This shell houses a drone's electronics and bridges its two batteries. Datum: middle of the hull deck, x forward, z up.

- Deck screws: (50, ±44), (86, ±38). Kerbed wire opening, 28.8 × 68.8, at x 57.
- Batteries end at x 31. Connectors, 10 × 30, at y ±42.5, z 46.5; screws 20 above and below. Each battery pushes forward with 40 N.
- Wall between batteries: top at z 93, screws at x −92, −50, 14.
- Top cover: edge at z 111, over 1 mm foam; x −114 to 152, y to ±69. Screws (104, ±51), (−12, ±56), (−72, ±53), seats at z 119.
- Processor board at z 100: (−53, ±47), (30, ±30).
- Controller's soft mounts: x 82 and 106, y ±28, tops at z 12.2.
- Stereo sensors, 10 mm lenses 60 apart: front and rear at z 102; sides at x 64, z 50, one lens above the other. In line between each pair's lenses: a range sensor's two 8 mm eyes, 11 apart, and two M2 screws, 35 apart.
- Pilot camera, 14 mm, forward at z 80.

The neighbours ask for two rooms: a tower ahead of the batteries and a flat tray above them. I mould both as one PC-ABS piece with 1.8 mm walls, so no seam lies over the batteries.

Both rooms open upward. The flanks lean out 2° and the nose widens as it rises, so one core leaves through the top. Slides form the sensor windows and the connector openings.

The tower's rear wall stands at x 34, just ahead of the batteries, and takes the connectors' screws. The tray runs back from it and rests on the wall between the batteries, with three screws, so it does not hang free.

Posts grow from the floors to each board's height. The front cover posts and the pilot camera's cradle stand on the sloping chin. The wire opening clears its kerb by 0.2 mm. Side lenses get short round bezels, and a shallow groove runs down each flank.

CAD program (build123d, mm):

```python
"""Upper shell. z counts from 20 mm below the deck, so it is the brief's z plus 20."""

import math
from build123d import *

ADD, CUT, KEEP = Mode.ADD, Mode.SUBTRACT, Mode.INTERSECT
SIDES = (1, -1)
DRAFT = math.tan(math.radians(1))
FINE_DRAFT = math.tan(math.radians(0.6))  # ribs, posts and bores
WALL = 1.8  # covers
SMALL_POST, SMALL_PILOT, SMALL_CLEAR = 4.4, 1.75, 2.5  # for ST2.2 screws
LARGE_CLEAR = 3.2
M2_CLEAR = 2.3
GASKET_GAP = 1
HULL_Y = 60
DECK_Z = 20
WIRE_WAY_X, WIRE_WAY = 57, (26, 66)  # through deck and tower floor
KERB_T = 1.4
TRAY_Z, SEAM_Z, TOP_Z, BULKHEAD_X, HEAD_X, TAIL_X = 113, 131, 144, 34, 152, -114
FLANK_LEAN = math.tan(math.radians(2))
TOWER = [(DECK_Z, 125.5, 30, 84), (56, 126.5, 31, 86), (86, 150, 36, 110), (TRAY_Z + 1, 151, 37, 112)]  # z, nose x, nose y, shoulder x
TRAY = [(HEAD_X, 38, 10), (113, 64.5, 16), (20, 69, 200), (TAIL_X, 62, 16)]
TOWER_SEAM_X = 78
TOWER_SCREWS = [(x, s * y) for x, y in ((50, 44), (86, 38)) for s in SIDES]
COVER_SCREWS = [(x, s * y) for x, y in ((104, 51), (-12, 56), (-72, 53)) for s in SIDES]
COVER_SEAT_Z, CHIN_POST_Z = 139, 56
EYE_D, EYE_H, EYE_BASE = 10, 9, 60  # barrel, height over its board, stereo base
RANGE_D, RANGE_PITCH, WINDOW_PLAY = 8, 11, 0.2
END_EYE_Z, SIDE_EYE_X, SIDE_EYE_Z, BEZEL_D = 122, 64, 70, 12
SENSOR_FOOT = 3
CARRIER_T = 2.5
CARRIER_SCREWS = [(s * 17.5, 0) for s in SIDES]
EYE_PROUD = EYE_H - SENSOR_FOOT - CARRIER_T - WALL
PILOT_Z, PILOT_D, PILOT_L, PILOT_BARREL, PILOT_S = 100, 14, 20, 8, 19
CONTROL_AT = (94, 0, 34)
TRAY_EARS = [(u * 12, v * 28) for u in SIDES for v in SIDES]
TRAY_EAR_T = 2
CUSHION_GAP = 4.2
TRAY_EAR_Z = DECK_Z + WALL + CUSHION_GAP
CUSHION_TOP = TRAY_EAR_Z + TRAY_EAR_T + CUSHION_GAP
CORE_AT = (-8, 0, 120)
CORE_HOLES = [(x, s * y) for x, y in ((-45, 47), (38, 30)) for s in SIDES]
PACK_Y = 42.5
PACK_Z = (DECK_Z + TRAY_Z) / 2
BLADE_PLUG = (10, 30)
PLUG_SCREW_Z = 20
SPINE_SCREWS = (-92, -50, 14)


def both_sides(half):
    """A whole outline from its left half."""
    return [*half, *[(x, -y, r) for x, y, r in reversed(half)]]


def oblong(length, width, radius=0, x=0, y=0):
    return [(x + u * length / 2, y + v * width / 2, radius) for u, v in ((1, 1), (-1, 1), (-1, -1), (1, -1))]


def neighbours(corners):
    """Each corner with its radius, and the directions of the sides that come and go."""
    points = [Vector(*c[:2]) for c in corners]
    for k, p in enumerate(points):
        yield p, (*corners[k], 0)[2], (p - points[k - 1]).normalized(), (points[(k + 1) % len(points)] - p).normalized()


def inset(corners, by):
    """An anticlockwise outline moved inward."""
    moved = []
    for p, r, a, b in neighbours(corners):
        q = p + Vector(-a.Y - b.Y, a.X + b.X) * (by / (1 + a.dot(b)))
        moved.append((q.X, q.Y, r and max(r - math.copysign(1, a.cross(b).Z) * by, 0.4)))
    return moved


def outline(corners, plane=Plane.XY):
    """The sketch of a polygon whose corners each have their own radius."""
    arcs = []
    for p, r, a, b in neighbours(corners):
        half = math.radians(a.get_angle(b)) / 2
        arcs.append([p - a * r * math.tan(half), p + (b - a).normalized() * r * (1 / math.cos(half) - 1), p + b * r * math.tan(half)] if r else [p])
    edges = []
    for arc, following in zip(arcs, arcs[1:] + arcs[:1]):
        if len(arc) == 3:
            edges.append(Edge.make_three_point_arc(*arc))
        edges.append(Edge.make_line(arc[-1], following[0]))
    return plane * Face(Wire(edges))


def lofted(sections, mode=ADD, plane=Plane.XY):
    """A straight loft through (height, outline) pairs."""
    return loft([outline(corners, plane.offset(h)) for h, corners in sections], ruled=True, mode=mode)


def drafted(corners, start, end, mode=ADD, plane=Plane.XY, slope=DRAFT):
    """An outline extruded from start to end, narrowing by the draft."""
    return lofted([(start, corners), (end, inset(corners, slope * abs(end - start)))], mode, plane)


def prism(corners, start, end, mode=ADD, plane=Plane.XY):
    return extrude(outline(corners, plane.offset(start)), end - start, dir=plane.z_dir, mode=mode)


def rounds(places, d, start, end, plane=Plane.XY, slope=0):
    """Round pins of diameter d at start, which widen by slope toward end."""
    length, way = abs(end - start), plane.z_dir * math.copysign(1, end - start)
    seats = [Plane(plane.from_local_coords((x, y, start)), plane.x_dir * 0.8 + plane.y_dir * 0.6, way) for x, y in places]
    return [Solid.make_cone(d / 2, d / 2 + slope * length, length, s) if slope else Solid.make_cylinder(d / 2, length, s) for s in seats]


def posts(places, d, tip, root, plane=Plane.XY, slope=FINE_DRAFT):
    add(rounds(places, d, tip, root, plane, slope))


def holes(places, d, start, end, plane=Plane.XY, slope=0):
    add(rounds(places, d, start, end, plane, slope), mode=CUT)


def screw_posts(places, tip, root, d=SMALL_POST, pilot=SMALL_PILOT, depth=6):
    """Bosses with pilot holes for thread-forming screws."""
    posts(places, d, tip, root)
    holes(places, pilot, tip, tip + math.copysign(depth, root - tip))


def about(centre, places):
    return [(centre[0] + x, centre[1] + y) for x, y in places]


ALONG_X = Plane.YZ


def flank_y(z):
    return HULL_Y - 0.4 + FLANK_LEAN * (z - DECK_Z)


EYES, RANGE_EYES = ([(s * pitch / 2, 0) for s in SIDES] for pitch in (EYE_BASE, RANGE_PITCH))
STRIP_WINDOWS = [(EYES, EYE_D + WINDOW_PLAY), (RANGE_EYES, RANGE_D + WINDOW_PLAY), (CARRIER_SCREWS, M2_CLEAR)]
END_LEAN = DRAFT * (SEAM_Z + WALL - END_EYE_Z)
STRIP_FACES = [  # on the shell's outside, looking out: front, rear, left, right
    Plane((HEAD_X - END_LEAN, 0, END_EYE_Z), (0, 1, 0), (1, 0, -DRAFT)),
    Plane((TAIL_X + END_LEAN, 0, END_EYE_Z), (0, -1, 0), (-1, 0, -DRAFT)),
    *[Plane((SIDE_EYE_X, s * flank_y(SIDE_EYE_Z - WALL / 2), SIDE_EYE_Z), (0, s * FLANK_LEAN, 1), (0, s, -FLANK_LEAN)) for s in SIDES],
]
WINDOW_FACES = [Plane(face.origin, *(tuple(map(round, v)) for v in (face.x_dir, face.z_dir))) for face in STRIP_FACES]  # square to the slides


def tower_outline(z, nose_x, nose_y, shoulder_x):
    y = flank_y(z)
    return both_sides([(nose_x, nose_y, 9), (shoulder_x, y, 15), (BULKHEAD_X - FINE_DRAFT * (z - DECK_Z), y, 4)])


def shell_bodies(wall=0, mode=ADD):
    """Tower and tray from outside, or the rooms that lie a wall inside them."""
    lifts = (wall, wall / 3, wall / 3, wall)
    tower = lofted([(row[0] + lift, inset(tower_outline(*row), wall)) for row, lift in zip(TOWER, lifts)], mode)
    return [tower, drafted(inset(both_sides(TRAY), wall + DRAFT * GASKET_GAP), SEAM_Z - GASKET_GAP + wall, TRAY_Z + wall, mode)]


PLUG_PLACES = [(s * PACK_Y, PACK_Z) for s in SIDES]
PLUG_SCREWS = [(y, z + s * PLUG_SCREW_Z) for y, z in PLUG_PLACES for s in SIDES]

floor, tray = DECK_Z + WALL, TRAY_Z + WALL
with BuildPart() as chin:  # the front posts and the pilot camera's cradle stand on the slope of the chin
    screw_posts(COVER_SCREWS[:2], COVER_SEAT_Z, CHIN_POST_Z)
    for s in SIDES:
        for back, y, top in ((HEAD_X - PILOT_L, 5, PILOT_Z - PILOT_S / 2), (HEAD_X - PILOT_BARREL + 0.2, PILOT_S / 2 - 1, PILOT_Z + PILOT_D / 2)):
            drafted(oblong(PILOT_L, 1.2, 0, back + PILOT_L / 2, s * y), top, CHIN_POST_Z, slope=-FINE_DRAFT)
    lofted([(z, inset(tower_outline(*row), WALL / 2)) for z, row in ((TOWER[1][0], TOWER[1]), (TOWER[2][0], TOWER[2]), (TOP_Z, TOWER[3]))], KEEP)
with BuildPart() as shell:
    shell_bodies()
    for face in STRIP_FACES[2:]:
        posts(EYES, BEZEL_D, EYE_PROUD, -0.3, face, 1.2)
    shell_bodies(WALL, CUT)
    for s in SIDES:  # a shallow groove down each flank
        lofted([(z, oblong(w, 2, 0, TOWER_SEAM_X, s * (HULL_Y + 0.1 + FLANK_LEAN * (z - DECK_Z)))) for z, w in ((DECK_Z - 1, 2.6), (TRAY_Z - 0.5, 0.9))], CUT)
    screw_posts(COVER_SCREWS[2:], COVER_SEAT_Z, tray - 0.5)
    screw_posts(about(CORE_AT, CORE_HOLES), CORE_AT[2], tray - 0.5, depth=5.5)
    screw_posts(about(CONTROL_AT, TRAY_EARS), CUSHION_TOP, floor - 0.5, depth=7)
    add(chin.part)
    holes(TOWER_SCREWS, LARGE_CLEAR, DECK_Z, floor)
    holes([(x, 0) for x in SPINE_SCREWS], LARGE_CLEAR, TRAY_Z, tray)
    prism(inset(oblong(*WIRE_WAY, 6, WIRE_WAY_X), -KERB_T - 0.2), DECK_Z - 1, floor + 1, CUT)
    for face in WINDOW_FACES:
        for places, d in STRIP_WINDOWS:
            holes(places, d, -4, 4, face)
    holes([(0, PILOT_Z)], PILOT_D + WINDOW_PLAY, HEAD_X - 5, HEAD_X, ALONG_X)
    for y, z in PLUG_PLACES:
        prism(oblong(BLADE_PLUG[0] + 0.4, BLADE_PLUG[1] + 0.4, 1, y, z), BULKHEAD_X - 2, BULKHEAD_X + 3, CUT, ALONG_X)
    holes(PLUG_SCREWS, SMALL_CLEAR, BULKHEAD_X - 2, BULKHEAD_X + 3, ALONG_X)

result = shell.part
```
